Torque from a robot's track gearbox has to pass from a splined shaft to a sprocket. Design the hub between them.

Distances run outward from the shoulder on the shaft, where the diameter drops from 40 to 36 mm:
- The shaft is plain for 6 mm. Its splines, ISO 14 8 × 32 × 36, run out between there and 11 mm, and the shaft ends at 59 mm. An M12 thread in its end takes a screw with a 46 mm washer, to clamp the hub.
- The sprocket, 20 mm thick between two 10 mm discs, is centred at 36 mm. All three have a 50.3 mm bore, four 10 mm dowel holes and eight holes for M8 screws on a 70 mm circle.
- An outer cap with a 50.2 mm pocket covers the end.

Torque: 620 N m driving, 805 N m braking. Wet and muddy. 200 a year.

The stack of discs starts 16 mm from the shoulder, so the hub gets a flange 16 thick and 88 across. A 50 mm spigot centres the stack and runs 4 mm on into the cap's pocket. At 60 mm overall the hub ends 1 mm past the shaft, so the washer clamps the hub and not the shaft's end.

The first 12 mm of the bore are opened to 36, which leaves only shallow marks of the broach there. They centre the hub on the plain part of the shaft and clear the splines' run-out. The broached splines fill the rest. With 1.5 mm of working height over 47 mm, 805 N m presses on the flanks with 805,000/(8 × 1.5 × 47 × 17) = 84 MPa, which C45 bears.

The hub is turned from bar, then broached right through. The flange has eight M8 threads and four dowel holes. The dowels carry the torque, and their holes are reamed together with the discs.

The model, in CadQuery:

```python
"""Sprocket hub."""

from math import asin, cos, degrees, radians, sin
import cadquery as cq

SPROCKET_DOWEL = (10, 55)  # four carry the torque: 73 MPa in shear under the brake
SPROCKET_T = 20
CHEEK_T = 10
SPROCKET_PCD = 70
HUB_D = 88
HUB_SPIGOT = 50
HUB_FLANGE = 16
SPLINES = 8
SPLINE_BORE = 32
OUTPUT_END_D = 36
SPLINE_W = 6
HUB_PILOT = 12
HUB_L = HUB_FLANGE + 2 * CHEEK_T + SPROCKET_T + 4


def polar(r, angle):
    return r * cos(radians(angle)), r * sin(radians(angle))


def spline_bore():
    """Corners of the broached profile in a hub."""
    half, corners = SPLINE_W / 2, []
    for k in range(SPLINES):
        for r, side in ((SPLINE_BORE / 2 + 0.3, -1), (OUTPUT_END_D / 2 + 0.4, -1), (OUTPUT_END_D / 2 + 0.4, 1), (SPLINE_BORE / 2 + 0.3, 1)):
            corners.append(polar(r, 360 * k / SPLINES + side * degrees(asin(half / r))))
    return corners


def hub_blank():
    pilot_r, flange_r, spigot_r = OUTPUT_END_D / 2, HUB_D / 2, HUB_SPIGOT / 2
    bore_r = (SPLINE_BORE - 0.5) / 2
    return (
        cq.Workplane("XZ")
        .polyline([
            (pilot_r, 0.3),
            (pilot_r + 0.3, 0),
            (flange_r - 1, 0),
            (flange_r, 1),
            (flange_r, HUB_FLANGE),
            (spigot_r, HUB_FLANGE),
            (spigot_r, HUB_L - 1),
            (spigot_r - 1, HUB_L),
            (bore_r, HUB_L),
            (bore_r, HUB_PILOT + 1),
            (bore_r + 1, HUB_PILOT),
            (pilot_r, HUB_PILOT),
        ])
        .close()
        .revolve(360, (0, 0, 0), (0, 1, 0))
    )


def make_sprocket_hub():
    splines = cq.Workplane("XY").polyline(spline_bore()).close().extrude(HUB_L)
    bolt_holes = cq.Workplane("XY").polarArray(SPROCKET_PCD / 2, 22.5, 360, 8).circle(8 / 2).extrude(HUB_L)
    dowel_holes = cq.Workplane("XY").polarArray(SPROCKET_PCD / 2, 0, 360, 4).circle(SPROCKET_DOWEL[0] / 2).extrude(HUB_L)
    return hub_blank().cut(splines).cut(bolt_holes).cut(dowel_holes)


result = make_sprocket_hub()
```
